- Lower half of a small camera head on top of a robotic mower. It holds two cameras that look left and right.
- Datum: the middle of the neck's seat, x forward, z up, in mm.
- Seat: a flat plinth, x ±31, y ±35. An O-ring of 44 mm bore and 1.5 mm cord lies in it round the datum.
- Two 4.2 mm screws rise through the plinth at x = ±17 and run on into the upper half. Camera plugs need an 18 mm hole in the middle.
- Outside the plinth the mower's shell reaches z = 3.
- Cameras: on one cross axis at x = -11, z = 19.5, with glass at y = ±52. Fronts are 25 mm across; a 26.4 mm collar starts 2.4 mm behind the glass. 18 g each.
- The upper half closes at z = 19.5. Outline x -57 to 35, y ±45, corners 5, wall 2.
- Rain, sun and hose jets, IP56.
- 10,000 a year.

Water is the main problem, so there are few ways in. A round neck, about 53 mm across at its foot, covers the O-ring. The cable hole and both screw holes lie inside that ring, so one seal serves all three.

The part ends on the cameras' axis. Each camera drops into a half bore of 25.2 mm, and its larger collar is caught behind the 2 mm wall. A lip stands 2 mm above the seam, inside the upper half's wall. It locates that half and gives the sealant a face to hold. The lip breaks off for 29 mm at each camera, so there the sealant must lie on the seam itself. It must also fill the 0.1 mm gap round each camera's front, or a jet gets in and runs down the cable hole into the mower.

PC-ABS is tough and moulds cleanly at this size. It must be a UV-stabilised grade, as the sun makes ordinary ones brittle. The floor lies 6.5 mm above the seat and dips to 3.5 mm under the cameras, still clear of the shell. Two bosses run from the neck to the seam, so the long screws clamp both halves to the plinth without bending the floor. A shallow groove along the seam hides small mismatches.

CAD program (CadQuery, mm):

```python
"""Head base. The middle of the neck's seat, the brief's datum, lies here at x = 424, y = 0, z = 25.5."""

from math import cos, radians, tan
import cadquery as cq

SIDES = (1, -1)  # left, right
DRAFT, RIB_DRAFT = 1, 0.6
ROOT = 0.8
BOSS = 8.5
CLEAR = 4.6
REVEAL = (0.6, 0.8)  # depth and height of the shadow groove along a seam
PLINTH_TOP = 25.5
HEAD = [(367, 45, 5), (459, 45, 5)]
HEAD_LOW = 32
HEAD_SEAM = 45
HEAD_EDGES = (15, 4.5, 11)  # how far its rear, side and front edges are rounded in
LENS_X, LENS_R, LENS_Y, NECK_X, NECK_D, NECK_SCREW = 413, 16, 52, 424, 54, 17
NECK_WAY = 18


def lean(height, draft):
    return abs(height) * tan(radians(draft))


def inset(by, z):
    """The head's outline moved inward: its rear, front, half width, corner radius and height."""
    (rear, half, r), (front, _, _) = HEAD
    return rear + by, front - by, half - by, r - by, z


def outline(x0, x1, y, r, z):
    """A closed wire of lines and corner arcs."""
    return (
        cq.Workplane("XY", origin=(0, 0, z))
        .moveTo(x0 + r, -y)
        .lineTo(x1 - r, -y)
        .tangentArcPoint((x1, r - y), relative=False)
        .lineTo(x1, y - r)
        .tangentArcPoint((x1 - r, y), relative=False)
        .lineTo(x0 + r, y)
        .tangentArcPoint((x0, y - r), relative=False)
        .lineTo(x0, r - y)
        .tangentArcPoint((x0 + r, -y), relative=False)
        .close()
        .val()
    )


def loft(sections, ruled=False):
    return cq.Workplane(obj=cq.Solid.makeLoft([outline(*s) for s in sections], ruled))


def prism(by, z0, z1, draft=DRAFT):
    """The head's inset outline at z0, narrowing toward z1 by the draft."""
    return loft([inset(by, z0), inset(by + lean(z1 - z0, draft), z1)], True)


def post(x, z0, z1, d, draft):
    """Round, d across at z0, narrowing toward z1 by the draft."""
    return cq.Workplane(
        obj=cq.Solid.makeCone(
            d / 2,
            d / 2 - lean(z1 - z0, draft),
            abs(z1 - z0),
            cq.Vector(x, 0, z0),
            cq.Vector(0, 0, 1 if z1 > z0 else -1),
        )
    )


def lens_barrel(wall=0):
    """Across the head, on its seam."""
    r, y = LENS_R - wall, LENS_Y - wall
    side, corner, tip = cq.Vector(y - 9, r), cq.Vector(y - 0.3, r - 0.3), cq.Vector(y, 0)
    reach = 0.8 * tan((corner - side).getAngle(tip - corner) / 2)
    start = corner + (side - corner).normalized() * reach
    end = corner + (tip - corner).normalized() * reach
    return (
        cq.Workplane("YZ", origin=(LENS_X, 0, HEAD_SEAM))
        .moveTo(-y, 0)
        .lineTo(-end.x, end.y)
        .tangentArcPoint((-start.x, start.y), relative=False)
        .lineTo(9 - y, r)
        .lineTo(y - 9, r)
        .lineTo(start.x, start.y)
        .tangentArcPoint((end.x, end.y), relative=False)
        .lineTo(y, 0)
        .close()
        .revolve(360, (0, 0, 0), (1, 0, 0))
    )


def head_half(rim, flat, blend, wall, over=0):
    """From the seam to its flat floor. Its sides run on past the rim by over."""
    back, side, fore = HEAD_EDGES
    rear, front, half, _, _ = inset(0, 0)
    height = rim - flat
    fold, face = inset(wall + 0.5, 0), (rear + back, front - fore, half - side, 2, 0)
    down = cq.Vector(0.5, -0.5, -height)
    across = cq.Vector(face[0] - fold[0], face[2] - fold[2], 0)
    weight = cos(down.getAngle(across) / 2)
    share = blend / down.Length
    start = inset(wall + 0.5 - 0.5 * share, height * share)

    # The edge is a conic from the sides to the floor
    steps = 20
    sections = []
    for i in range(steps + 1):
        t = i / steps
        shares = ((1 - t) ** 2, 2 * t * (1 - t) * weight, t**2)
        sections.append([sum(s * v for s, v in zip(shares, values)) / sum(shares) for values in zip(start, fold, face)])
    edge = loft(sections).translate((0, 0, flat))
    sides = loft([inset(wall - 0.5 * over / height, height + over), start], True).translate((0, 0, flat))
    return sides.union(edge, tol=1e-4)


def head_base_body(wall=0):
    rim = HEAD_SEAM + bool(wall)
    neck = post(NECK_X, HEAD_LOW + 4, PLINTH_TOP + wall, NECK_D - 2 * wall, 3)
    below = cq.Workplane("XY", origin=(400, 0, 0)).box(200, 120, rim, centered=(True, True, False))
    return (
        head_half(rim, HEAD_LOW + wall, 10 - wall, wall, 3 if wall else 0)
        .union(neck)
        .union(lens_barrel(wall).intersect(below))
    )


def head_reveal():
    """The step in the rim that makes its seam's groove."""
    depth, height = REVEAL
    return (
        prism(-2, HEAD_SEAM - height, HEAD_SEAM + 1, 0)
        .cut(prism(depth, HEAD_SEAM - height - 1, HEAD_SEAM + 2, 0))
        .cut(cq.Workplane("XY", origin=(LENS_X, 0, HEAD_SEAM)).box(2 * LENS_R + 1, 120, 90))
    )


def lens_bores():
    return cq.Workplane("XZ", origin=(LENS_X, 0, HEAD_SEAM)).circle(25.2 / 2).extrude(LENS_Y + 1, both=True)


def neck_screws():
    return [NECK_X + side * NECK_SCREW for side in SIDES]


# The room inside the lip, which is open at the lens
top, low = HEAD_SEAM + 3, PLINTH_TOP
narrowing = 2 * lean(top - low, DRAFT)
lens_gap = (
    cq.Workplane("XY", origin=(LENS_X, 0, top))
    .rect(2 * LENS_R - 3, 2 * LENS_Y)
    .workplane(offset=low - top)
    .rect(2 * LENS_R - 3 - narrowing, 2 * LENS_Y - narrowing)
    .loft(ruled=True)
)
room = head_base_body(2).intersect(prism(3.4, top, low).union(lens_gap))

# A lip locates the top, and takes the sealant that bonds it
part = (
    head_base_body()
    .union(prism(2.15, HEAD_SEAM, HEAD_SEAM + 2, 3))
    .cut(room)
    .cut(lens_bores())
    .cut(head_reveal())
)

for x in neck_screws():
    part = part.union(post(x, HEAD_SEAM, PLINTH_TOP + 1, BOSS, -RIB_DRAFT))
part = (
    part.edges("%CIRCLE")
    .filter(lambda e: abs(e.Center().z - (PLINTH_TOP + 2)) < 0.01)
    .fillet(ROOT)
)

seat = cq.Workplane("XY", origin=(0, 0, PLINTH_TOP))
part = part.cut(seat.pushPoints([(NECK_X, 0)]).circle(NECK_WAY / 2).extrude(2))
part = part.cut(seat.pushPoints([(x, 0) for x in neck_screws()]).circle(CLEAR / 2).extrude(2))
for x in neck_screws():
    part = part.cut(post(x, PLINTH_TOP + 2, HEAD_SEAM, CLEAR, -RIB_DRAFT))

result = part
```
